Inside each fingertip of a prosthetic hand is a stiff core. It turns on the finger's middle joint and carries a soft cover. Datum: hinge axis x; z to the fingertip, y to the back.

- Finger end: a nose 11.8 mm wide, rounded 5.1 mm about the hinge, with a 2.1 mm hole for a 2 mm pin. Its flat back end, at z 0, stops the straight tip.
- The joint bends 91° towards −y. A loop of 0.7 mm cord, arriving at y −3.6, does this by drawing in about 9 mm.
- A coil spring, 2.5 mm across, straightens it. It starts at y 2.6, z 2.9 and should be about 14 mm long on a straight finger.
- Cover: pushed on from the front, held by two 1.6 mm screws along x, flush with the core.
- Load: 8.4 N on the pad at z 33, so about 80 N in the cord.
- 1,200 a year.

At 1,200 a year, with a fork, channels and a round skin in one small body, this is a moulding. PA6-GF30 is stiff enough to hold the pins.

The rear is a hood that closes over the finger's nose. Its cheeks are 12.4 mm apart and about 1.4 mm thick at the hinge. The hinge hole is 1.98 mm, so the core grips the pin and turns with it.

The cord's loop lies round a 1.5 mm cross pin at y −2, z 7.2. That is 7.5 mm from the hinge, near enough for 9 mm of cord to bend the tip through its 91°. The edge beside the pin is rounded 1.5 mm so that it does not cut the cord.

A channel along the middle takes the spring, with its hook pin at z 17: 14.1 mm from the start.

In front of z 9 the core narrows to a tapered tang, 15 mm long, for the cover. Two 1.3 mm cross holes take the screws.

CAD program (build123d, mm):

```python
"""Tip core."""

from collections import namedtuple
from math import cos, pi, radians, sin, tan
from build123d import *

PX = (1, 0, 0)
NX = (-1, 0, 0)
PY = (0, 1, 0)
CUT, KEEP = Mode.SUBTRACT, Mode.INTERSECT
TIGHT = 0.02  # how much smaller a hole is than what is pressed into it
SPRING_PIN = 1  # hole for a coiled pin ISO 8750, which is a tenth larger when free
REAMER_ROOM, TAP_ROOM = 0.6, 1.6  # drilled past a reamer, and past a tap in pitches
Bore = namedtuple("Bore", "kind at way d depth sink pitch")


def drilled(at, way, d, depth, sink=0):
    return Bore("drill", at, way, d, depth, sink, 0)


def reamed(at, way, d, depth, sink=0):
    return Bore("ream", at, way, d, depth, sink, 0)


def spot(place, *p):
    """A point of a frame, in the frame that holds it."""
    return tuple((place * Pos(*p)).position)


def facing(at, z_dir, x_dir=None):
    return Location(Plane(origin=at, x_dir=x_dir, z_dir=z_dir))


TENDON_PIN_D = 1.5
DRAFT = tan(radians(1))
NOSE_HALF = 5.9
SPRING_SLOT = 1.7
CORD_EDGE = 1.5
HOOK_B = (2.6, 17)
TENDON_PIN = (-2, 7.2)
TIP_SCREWS = [(-0.5, 12.8), (-0.5, 17)]
COVER_Z = 9
TANG_KNEE = 21
CORE_HALF = 7.7
TANG = [(COVER_Z, 3.8, -4, 4.9), (TANG_KNEE, 3.2, -3.8, 3.4), (24, 2.7, -3.4, 1.2)]
NOSE_R = 5.1
FORK = dict(rest=0, hook=HOOK_B, edge=0, radius=NOSE_R + 0.2)
CORE_ROWS = [(-5.6, -2, 2.2, 6.9, 4.4), (-3.6, -4.6, 5, 7.3, 4.4), (0.2, -6, 6.8, 7.55, 4.1), (4.6, -6.1, 7.1, 7.25, 3.2), (COVER_Z, -5.8, 6.6, 6.5, 2.6)]


def outline(corners):
    """A closed outline through corners (u, v) or (u, v, radius)."""
    with BuildSketch() as sketch:
        with BuildLine():
            Polyline(*[c[:2] for c in corners], close=True)
        make_face()
        for u, v, radius in (c for c in corners if len(c) > 2 and c[2]):
            fillet(sketch.vertices().sort_by_distance((u, v, 0))[0], radius)
    return sketch.sketch


def box(u0, u1, v0, v1, radius=0):
    return outline([(u0, v0, radius), (u1, v0, radius), (u1, v1, radius), (u0, v1, radius)])


def oval_points(half, under, top, mid, n_under, n_top, count=24):
    """Points round a full oval; n = 2 is an ellipse."""
    points = []
    for k in range(count):
        c, s = cos(2 * pi * k / count), sin(2 * pi * k / count)
        n, high = (n_top, top - mid) if s > 0 else (n_under, mid - under)
        r = (abs(c) ** n + abs(s) ** n) ** (-1 / n)
        points.append((half * r * c, mid + high * r * s))
    return points


def oval(points):
    """A face within a smooth closed curve through points, with even parameters, so that the sections of a loft match point for point."""
    return Face(Wire(Edge.make_spline([Vector(*p) for p in points], periodic=True, parameters=list(range(len(points) + 1)))))


def along_x(sketch, x0, x1, mode=Mode.ADD):
    """Extrudes a sketch in (y, z)."""
    extrude(Plane.YZ.offset(x0) * sketch, x1 - x0, dir=PX, mode=mode)


def along_y(sketch, y0, y1, mode=Mode.ADD):
    """Extrudes a sketch in (x, z)."""
    extrude(Plane.XZ.offset(-y0) * sketch, y1 - y0, dir=PY, mode=mode)


def through(sections, mode=Mode.ADD, ruled=False):
    """Lofts through (z, sketch) pairs."""
    loft([Pos(0, 0, z) * sketch for z, sketch in sections], ruled=ruled, mode=mode)


def drill_depth(h):
    """How deep the drill's full diameter goes before the reamer or tap."""
    return h.depth + (TAP_ROOM * h.pitch if h.pitch else REAMER_ROOM * ("ream" in h.kind))


def bore(holes):
    for h in holes:
        r, deep = h.d / 2, drill_depth(h)
        core = (h.d - h.pitch) / 2 if h.pitch else r - 0.05 * ("ream" in h.kind)
        steps = [(h.sink / 2, 0), (r, h.sink / 2 - r)] if h.sink else [(r, 0)]
        steps += [(r, h.depth)] + ([(core, h.depth), (core, deep)] if deep > h.depth else [])
        point = 0 if "flat" in h.kind else 0.6 * core
        revolve(facing(h.at, h.way) * (Plane.XZ * outline([(0, 0), *steps, (0, deep + point)])), Axis(h.at, h.way), mode=CUT)


def digit_sections(rows):
    ring = lambda p: p[18:] + p[:18]
    return [(z, oval(ring(oval_points(half, under, top, (under + top) / 2, n, n)))) for z, under, top, half, n in rows]


def tang(rows, grow=0, beyond=0):
    with BuildPart() as plug:
        through([(z + beyond * (z > TANG_KNEE), box(-half - grow, half + grow, under - grow, top + grow, 1.8)) for z, half, under, top in rows], ruled=True)
    return plug.part


def core_holes(hook):
    return [reamed((CORE_HALF, 0, 0), NX, 2 - TIGHT, 16), drilled((7.2, *TENDON_PIN), NX, TENDON_PIN_D + 0.05, 14.4), drilled((4, *hook), NX, SPRING_PIN, 8.2),
            *[drilled((4, y, z), NX, 1.3, 8.2) for y, z in TIP_SCREWS]]


def core_skin(rows, plug, cheek=None):
    with BuildPart() as skin:
        through(digit_sections(rows))
        if cheek:
            along_x(outline(cheek), -8, 8, KEEP)
        add(tang(plug))
    return skin.part


def core_room(rest, hook, edge, radius):
    """The fork round the housing's nose, the recess for the tendon and the channel for the spring."""
    gap, stop = NOSE_HALF + 0.15, [spot(Rot(-rest, 0, 0), 0, y, edge + 0.03)[1:] for y in (10, 0)]
    with BuildPart() as room:
        with BuildSketch(Plane.YZ):
            add(outline([(-8, -7), (10, -7), *stop, (0, 4.4), (-4.2, 4.4), (-4.3, 7.4), (-8, 7.4)]))
            Circle(radius)
        extrude(amount=8, both=True)
        along_y(outline([(-gap - 15 * DRAFT, -7), (gap + 15 * DRAFT, -7), (gap, 8), (-gap, 8)]), -8, 10, KEEP)
        through([(0, box(-3.6, 3.6, -8, -0.9)), (8.1, box(-3.45, 3.45, -8, -1.05))])
        through([(0, box(-SPRING_SLOT - 0.2, SPRING_SLOT + 0.2, -2.9, 10)), (TANG_KNEE - 1.5, box(-SPRING_SLOT, SPRING_SLOT, -2.4, 9.5))])
        if hook[1] < TANG_KNEE:
            through([(TANG_KNEE - 1.5, box(-1.6, 1.6, -2.2, 2.2, 0.5)), (TANG[-1][0] - 1.4, box(-1.4, 1.4, -2, 0.7, 0.5))])
            fillet(room.edges().sort_by_distance((0, *TENDON_PIN))[0], CORD_EDGE)  # lets the tendon pass round its pin
        else:  # the channel runs on for the thumb's longer spring
            through([(TANG_KNEE - 1.5, box(-SPRING_SLOT, SPRING_SLOT, -2.4, 9.5)), (hook[1] + 2, box(0.08 - SPRING_SLOT, SPRING_SLOT - 0.08, -1.2, 9.3))])
    return room.part


skin = core_skin(CORE_ROWS, TANG)
fork = FORK

with BuildPart() as core:
    add(skin)
    add(core_room(**fork), mode=CUT)
    bore(core_holes(fork["hook"]))

result = core.part
```
